A folding drone arm, 56 mm in diameter, swings sideways into a trough of 28.1 mm radius and is clamped there by a jaw and a lever. This part carries both on the trough's end. With the datum on the arm's axis, x toward the open side and y up, two M5 screws enter the trough's end at (−24, ±26). The lever turns about (−20, 41) and the jaw about (−13, −42). Both are 15.3 mm thick and run on shoulder screws, 6 mm in diameter and 25 mm long, with a 0.7 mm spring gap under the head and a nut behind. A sprung locking pin with an M6 thread 9.5 mm long sits at (−37.7, 44.1). The jaw presses the arm home with 450 N, and at full thrust the arm pushes back with up to 710 N, so each pivot sees roughly 360 N. Dust and pesticide reach it. Yearly need: 1,600.

The pivots and the trough's end call for one flat piece, so I laser cut it from 10 mm 6061-T6 plate, then ream the pivot holes and tap the lock's thread in a jig. The thickness comes from the bought screws. Of a 25 mm shoulder, 16 mm is used by the jaw or lever and its spring gap. The remaining 9 mm ends inside the plate, so the nut can still pull the screw down onto its spring. The locking pin's 9.5 mm thread also fits.

The outline is a C that stops 8 mm past the arm's axis, which leaves the side open for the arm. Its throat has a radius of 28.5 mm, 0.4 mm more than the trough, so the trough seats the arm and the plate never touches it. Round each pivot and the lock at least 4 mm of metal remains.

The part in CadQuery (millimetres):

```python
"""Latch plate."""

import math
import cadquery as cq

SLEEVE_D = 56
FORK_LIP = 8
SEAT_R = SLEEVE_D / 2 + 0.1
PIN_Y = 38
LATCH_PORTS = [(-24, 26), (-24, -26)]
LATCH_PLATE_T = 10
LATCH_PIN_D = 6
LEVER_AT, JAW_AT, LATCH_BOSS = (-20, 41), (-13, -42), 8
LOCK_R = 18
LOCK_ANGLE = 170
CLEAR = {3: 3.4, 4: 4.5, 5: 5.5, 6: 6.6}


def polar(r, angle, about=(0, 0)):
    return (about[0] + r * math.cos(math.radians(angle)), about[1] + r * math.sin(math.radians(angle)))


LOCK_AT = polar(LOCK_R, LOCK_ANGLE, LEVER_AT)


def latch_plate_section():
    edge = [(FORK_LIP, -47), (-19, -52), (-42, -22), (LOCK_AT[0] - LATCH_BOSS, LOCK_AT[1] + LATCH_BOSS), (FORK_LIP, 48)]
    return (
        cq.Sketch()
        .polygon([*edge, edge[0]])
        .vertices(cq.NearestToPointSelector((*edge[2], 0)))
        .fillet(30)
        .reset()
        .vertices(">X or <Y or >Y")
        .fillet(LATCH_BOSS)
        .reset()
    )


seat_r = SEAT_R + 0.4

plate = (
    cq.Workplane("XY")
    .placeSketch(latch_plate_section())
    .extrude(LATCH_PLATE_T / 2, both=True)
    # sleeve seat, open towards the fork
    .faces(">Z")
    .workplane(origin=(0, 0, 0))
    .moveTo(PIN_Y, seat_r)
    .lineTo(0, seat_r)
    .threePointArc((-seat_r, 0), (0, -seat_r))
    .lineTo(PIN_Y, -seat_r)
    .close()
    .cutThruAll()
)

# threads are plain, at their major diameter
plate = (
    plate.faces(">Z")
    .workplane(origin=(0, 0, 0))
    .pushPoints([LEVER_AT, JAW_AT])
    .hole(LATCH_PIN_D)
    .faces(">Z")
    .workplane(origin=(0, 0, 0))
    .pushPoints(LATCH_PORTS)
    .hole(CLEAR[5])
    .faces(">Z")
    .workplane(origin=(0, 0, 0))
    .pushPoints([LOCK_AT])
    .hole(6)
)

result = plate
```
